A gearmotor that lifts a robot's gripper lies along the top of the forearm, and this part holds it by its front face. Measured from the motor's axis and that face, the forearm's flat top is 19.5 mm below, two side plates stand 12.5 mm to the left and right, each with a hole for an M3 screw 7 mm below the axis and 4.5 mm in front of the face, and a 12 mm rotating sleeve begins 11.5 mm in front. A set screw 16.25 mm in front of the face holds the sleeve on the motor's shaft; its one ball bearing is 30.5 mm in front, and beyond that, 51 mm in front, it carries a pinion that drives a rack up and down with up to 50 N. The motor weighs 190 g, is 25 mm across and 78 mm long, and has a 12 mm pilot 1.5 mm long and four M2.5 threads on an 18 mm circle; it gives up to 0.4 N m, and two of these parts are made a year.

The space is a slot 25 mm wide, so the block fills it: flat sides against the plates, a flat foot on the forearm, and a round top of 12.5 mm radius that follows the motor. I mill it from 6061-T6 from the motor's side, so that face and pilot seat come from one setting.

It is 8 mm thick. With the 2.5 mm heads of the motor screws it ends 10.5 mm from the motor's face, which leaves 1 mm to the turning sleeve. The M2.5 × 12 screws reach 4 mm into the gearhead.

A 12.1 mm bore centres the pilot. One M3 thread in each side takes the plates' screws. At 0.4 N m these two, 25 mm apart, each carry 16 N, and the foot on the tube helps to keep the block from turning. The pinion adds more, as it overhangs its bearing by 20.5 mm: the sleeve levers the motor's shaft up or down with up to 50 × 20.5 / 14.25 = 72 N, 11.75 mm in front of the two screws. That tips the block on the edge of its foot, 4.5 mm behind them, and adds up to 72 × (1 + 11.75 / 4.5) / 2 = 130 N to each. The sum of 146 N is still little for an M3 screw, which shears at some 2 kN.

CAD program (build123d, mm):

```python
"""Motor block. The motor's face lies at x = 253 and its axis at y = 0, z = 44.5; x runs forward from the motor, and z up."""

import math
from typing import NamedTuple
from build123d import *

PITCH = {1.6: 0.35, 2: 0.4, 2.5: 0.45, 3: 0.5, 4: 0.7, 5: 0.8, 6: 1}
CLEARANCE = {1.6: 1.8, 2: 2.4, 2.5: 2.9, 3: 3.4, 4: 4.5, 5: 5.5, 6: 6.4}
CAP = "ISO4762"
BUTTON = "ISO7380"
FLAT = "ISO10642"
FLAT_HEAD = 2.24  # times the thread
LEAD_IN = 0.4  # chamfer on seats, spigots and shaft ends
UP = (0, 0, 1)
RIGHT = (1, 0, 0)
LEFT = (-1, 0, 0)
FRONT = (0, 1, 0)
BACK = (0, -1, 0)
HANGS = (Align.CENTER, Align.CENTER, Align.MAX)


class Motor(NamedTuple):
    gear_d: float
    gear_l: float
    can_d: float
    can_l: float
    pilot_d: float
    shaft_d: float
    shaft_l: float
    circle: float
    count: int
    thread: float


MIDDLE_MOTOR = Motor(25, 49, 25, 29, 12, 6, 20, 18, 4, 2.5)
TUBE_W = 25
TUBE_H = 50
SIDE_T = 3
SIDE_SCREW_X, SIDE_SCREW_Z = (257.5, 283.5), (37.5, 12.5, -12.5)
PINION_Z = 44.5
MOTOR_BLOCK_X = (253, 261)


def facing(way, *points):
    """Places on a face that looks the given way."""
    return [Location(Plane(point, z_dir=way)) for point in points]


def polar(radius, degrees):
    return radius * math.cos(math.radians(degrees)), radius * math.sin(math.radians(degrees))


def bolt_circle(radius, z, count, start=0, way=UP):
    return facing(way, *[(*polar(radius, start + 360 * k / count), z) for k in range(count)])


def frame(origin, x, z):
    return Location(Plane(origin, x_dir=x, z_dir=z))


class Screws(NamedTuple):
    """A set of equal screws; each place is the seat of a head."""
    standard: str
    d: float
    length: float
    places: list

    def at(self, *frames):
        return self._replace(places=[f * place for f in frames for place in self.places])

    def seen_from(self, f):
        return self.at(f.inverse())


def bore(places, d, depth, lead_in=0):
    with Locations(*places):
        Cylinder(d / 2, depth, align=HANGS, mode=Mode.SUBTRACT)
        if lead_in:
            Cone(d / 2, d / 2 + lead_in, lead_in, align=HANGS, mode=Mode.SUBTRACT)


def clearance(screws, depth=None):
    sink = (FLAT_HEAD * screws.d - CLEARANCE[screws.d]) / 2 if screws.standard == FLAT else 0
    bore(screws.places, CLEARANCE[screws.d], depth or screws.length, sink)


def tapped(screws, through=None):
    """Threads for the screws: through to that depth under their heads, or blind with the tap's run-out."""
    pitch = PITCH[screws.d]
    bore(screws.places, screws.d, through or screws.length + 1.6 * pitch)
    if not through:
        bore(screws.places, screws.d - pitch, screws.length + 3.4 * pitch)


def motor_screws(motor, standard, length, plate, start=0):
    """Face screws of a gearmotor through a plate, in the motor's own frame."""
    return Screws(standard, motor.thread, length, bolt_circle(motor.circle / 2, plate, motor.count, start))


AT_SLIDE_MOTOR = frame((MOTOR_BLOCK_X[0], 0, PINION_Z), BACK, RIGHT)
SIDE_SCREWS = Screws(BUTTON, 3, 6, facing(FRONT, *[(x, TUBE_W / 2 + SIDE_T, z) for x in SIDE_SCREW_X for z in SIDE_SCREW_Z]))
RIGHT_SIDE_SCREWS = SIDE_SCREWS._replace(places=facing(BACK, *[(p.position.X, -p.position.Y, p.position.Z) for p in SIDE_SCREWS.places]))
SLIDE_MOTOR_SCREWS = motor_screws(MIDDLE_MOTOR, CAP, 12, MOTOR_BLOCK_X[1] - MOTOR_BLOCK_X[0])


def arch(plane, centre, radius, reach, toward):
    """A round nose about the centre, whose straight flanks run that far toward an angle."""
    with BuildSketch(plane) as outline:
        with Locations(Location(centre, toward)):
            Circle(radius)
            Rectangle(reach, 2 * radius, align=(Align.MIN, Align.CENTER))
    return outline.sketch


def drive_block(xs, seat):
    """A block that stands on the forearm between the side plates, with a seat on the pinion's axis."""
    extrude(arch(Plane.YZ.offset(xs[0]), (0, PINION_Z), TUBE_W / 2, PINION_Z - TUBE_H / 2, -90), xs[1] - xs[0])
    bore(facing(LEFT, (xs[0], 0, PINION_Z)), seat, xs[1] - xs[0], LEAD_IN)
    tapped(SIDE_SCREWS)
    tapped(RIGHT_SIDE_SCREWS)


with BuildPart() as mount:
    drive_block(MOTOR_BLOCK_X, MIDDLE_MOTOR.pilot_d + 0.1)
    clearance(SLIDE_MOTOR_SCREWS.at(AT_SLIDE_MOTOR))

result = mount.part
```
